Behind the wooden front of a filing drawer we need an end wall that ties the front to the drawer box.

Heights are from the underside of the drawer floor, which is 0.8 mm thick; widths are from the centre line. The sides' inner faces are at ±164.2 mm and rise to 248 mm. The wooden front lies flat against your outer face and is held from inside by:
- four 3.5 mm screws at ±135 mm, heights 18 and 230 mm
- two 3.5 mm screws at ±18 mm, height 31 mm, for a wheel fork
- two M4 handle screws at ±64 mm, height 199.5 mm

All have 12 mm washers. Before tightening, the front must shift about 1.2 mm in every direction to set its gaps. The handle may be pulled with 200 N when locked. The cabinet is over its target mass, so save what you can. The box is painted once it is joined. Make 3,000 a year.

The wall is 0.8 mm DC01, laser cut and folded, with 14 mm flanges on both sides and the bottom. They face into the box and are spot welded to its sides and floor. The outer face stays flat against the wood.

All eight screw holes are 6.5 mm. Around an M4 screw that leaves 1.25 mm each way, a little less after coating, and the 12 mm washers still cover the holes.

A window 250 mm wide and 139.5 mm high takes out about 0.22 kg where the wooden front closes the drawer anyway. It starts at 50 mm, above the fork screws, and ends 10 mm below the handle screws' centres, so their washers lie fully on steel. The 39 mm strips left at each side carry the pull into the flanges. Corner reliefs of 1 mm separate the bends.

CAD program (CadQuery, mm):

```python
"""File inner front."""

import cadquery as cq

THIN = 0.8
THIN_R = 1
LAP = 14  # spot-welded flanges
RELIEF = 1
HANDLE_PITCH = 128
HANDLE_UP = [60, 60, 214]  # above the front's lower edge
ADJUST_HOLE = 6.5  # in the inner fronts, under washers: a front shifts 1.2 each way to set its gaps
FRONT_SCREW_X, FRONT_SCREW_EDGE = 135, 18
BOX_W = 330
FILE_BOX_H = 248
SHALLOW_BOX_H = 74
BOX_H = [SHALLOW_BOX_H, SHALLOW_BOX_H, FILE_BOX_H]
BOX_UP = [8.5, 8.5, 14.5]  # floor above the front's lower edge
BOX_IN = BOX_W - 2 * THIN
WINDOW_W, WINDOW_UP, WINDOW_DOWN = 250, [10, 10, 50], 10  # lightens the inner fronts: above the floor, below the handle's screws
EAR_SCREWS = [(-18, 31), (18, 31)]  # x, and height above the drawer's floor
SIDES = (-1, 1)
UP = (True, False, False)


def front_screws(drawer):
    """Where the four screws pass through the inner front: x, and height above the drawer's floor."""
    return [(s * FRONT_SCREW_X, z) for s in SIDES for z in (FRONT_SCREW_EDGE, BOX_H[drawer] - FRONT_SCREW_EDGE)]


def handle_screws(drawer):
    return [(s * HANDLE_PITCH / 2, HANDLE_UP[drawer] - BOX_UP[drawer]) for s in SIDES]


def screw_holes(drawer):
    return front_screws(drawer) + (EAR_SCREWS if drawer == 2 else [])


drawer = 2

h = BOX_H[drawer]
corner, handle = THIN_R + THIN + RELIEF, HANDLE_UP[drawer] - BOX_UP[drawer]

# front with its two side flanges
wall_h = h - THIN - corner
wall_inside = (
    cq.Workplane("XY", origin=(0, THIN, THIN + corner))
    .box(BOX_IN - 2 * THIN, LAP, wall_h, centered=UP)
    .edges("|Z and <Y")
    .fillet(THIN_R)
)
wall = (
    cq.Workplane("XY", origin=(0, 0, THIN + corner))
    .box(BOX_IN, LAP, wall_h, centered=UP)
    .edges("|Z and <Y")
    .fillet(THIN_R + THIN)
    .cut(wall_inside)
)

# bottom flange, with the lower half of the front
flange_w, flange_h = BOX_IN - 2 * corner, h / 2 - THIN
flange_inside = (
    cq.Workplane("XY", origin=(0, THIN, 2 * THIN))
    .box(flange_w, LAP, flange_h, centered=UP)
    .edges("|X and <Y and <Z")
    .fillet(THIN_R)
)
flange = (
    cq.Workplane("XY", origin=(0, 0, THIN))
    .box(flange_w, LAP, flange_h, centered=UP)
    .edges("|X and <Y and <Z")
    .fillet(THIN_R + THIN)
    .cut(flange_inside)
)

holes = (
    cq.Workplane("XZ")
    .pushPoints(screw_holes(drawer) + handle_screws(drawer))
    .circle(ADJUST_HOLE / 2)
    .extrude(-THIN)
)
window = (
    cq.Workplane("XY", origin=(0, 0, WINDOW_UP[drawer]))
    .box(WINDOW_W, THIN, handle - WINDOW_DOWN - WINDOW_UP[drawer], centered=UP)
    .edges("|Y")
    .fillet(5)
)

result = wall.union(flange).cut(holes).cut(window)
```
